Two 2 mm steel control rods run through a glider's tapered boom tube, and would buckle if left free over its whole length. Design the support that stands at y = 230 to 232 mm, measured aft from the wing's leading edge.

At its rear face the tube's bore is 18.33 mm, and it narrows toward the tail. Seen from the tube's axis, the elevator rod lies 4 mm to the left and 3 mm up, and swings up to 0.75 mm further left. The rudder rod lies 4 mm to the right and 0.5 mm down, and swings up to 1.8 mm further right. Both slide lengthwise, and each can push with 32 N when its servo stalls. The next support is 130 mm behind. We need 60 a year, as light as is sensible.

The rods have to slide and swing sideways, but must not bow. A thin disc with two slots does that, laser-cut from 2 mm plywood.

The disc is 18.2 mm across, which leaves 0.05 mm all round for glue at its rear face. Each slot is 3 mm high, so a 2 mm rod has about 0.5 mm above and below. Sideways the slots are 5.0 mm long for the rudder and 4.0 mm for the elevator: the rod, its swing and 0.6 mm at each end. Round holes with that much room would let the rods bow up and down as well.

With 130 mm between supports, a 2 mm steel rod buckles at π² x 193,000 x 0.785 / 130² = 88 N, well above the 32 N push.

The part in build123d (millimetres):

```python
"""First rod guide, drawn flat: X points left, Y up, and Z forward from the disc's rear face. The tube's axis is at X = 0, Y = 56.5."""

from build123d import *

PLY, THIN_PLY, TAB_PLAY = 3, 2, 0.1
TRAY_Z = 41
BOOM_Y, BOOM_D, BOOM_WALL, BOOM_Z = (189, 739), (20, 14), 0.6, 56.5
GUIDE_Y = (230, 360, 490, 620)
ARM_Z = 12
ARM_T = 2
TAIL_ARM = 11
TAIL_SERVO_X, TAIL_SERVO_Y = 15, 124.5
ROD_D = 2
BALL_H = 3
CRANK_Y = 774
CRANK_Z = 71
CRANK_DOWN = 14
ROD_X, ROD_Z = TAIL_SERVO_X - TAIL_ARM, TRAY_Z + PLY + ARM_Z
FRONT_BALL, REAR_BALL = Vector(ROD_X, TAIL_SERVO_Y, ROD_Z + ARM_T / 2 + BALL_H), Vector(ROD_X, CRANK_Y, CRANK_Z - CRANK_DOWN)


def boom_radius(y):
    return (BOOM_D[0] + (BOOM_D[1] - BOOM_D[0]) * (y - BOOM_Y[0]) / (BOOM_Y[1] - BOOM_Y[0])) / 2


def rod_slots(y):
    share = (y - TAIL_SERVO_Y) / (CRANK_Y - TAIL_SERVO_Y)
    rudder_drift, elevator_drift = -2.4 * (1 - share) + 1.5 * share, 0.9 * (1 - share)  # sideways, at full travel
    elevator_z = FRONT_BALL.Z + (REAR_BALL.Z - FRONT_BALL.Z) * share
    with BuildSketch() as slots:
        for x, z, drift in ((-ROD_X, ROD_Z, rudder_drift), (ROD_X, elevator_z + 0.3 * share, elevator_drift)):
            with Locations((x + drift / 2, z)):
                SlotOverall(ROD_D + 1.2 + abs(drift), ROD_D + 1)
    return slots.sketch


y = GUIDE_Y[0]

slots = rod_slots(y)
with BuildPart() as guide:
    with BuildSketch():
        with Locations((0, BOOM_Z)):
            Circle(boom_radius(y + THIN_PLY) - BOOM_WALL - TAB_PLAY / 2)
        add(slots, mode=Mode.SUBTRACT)
    extrude(amount=THIN_PLY)

result = guide.part
```
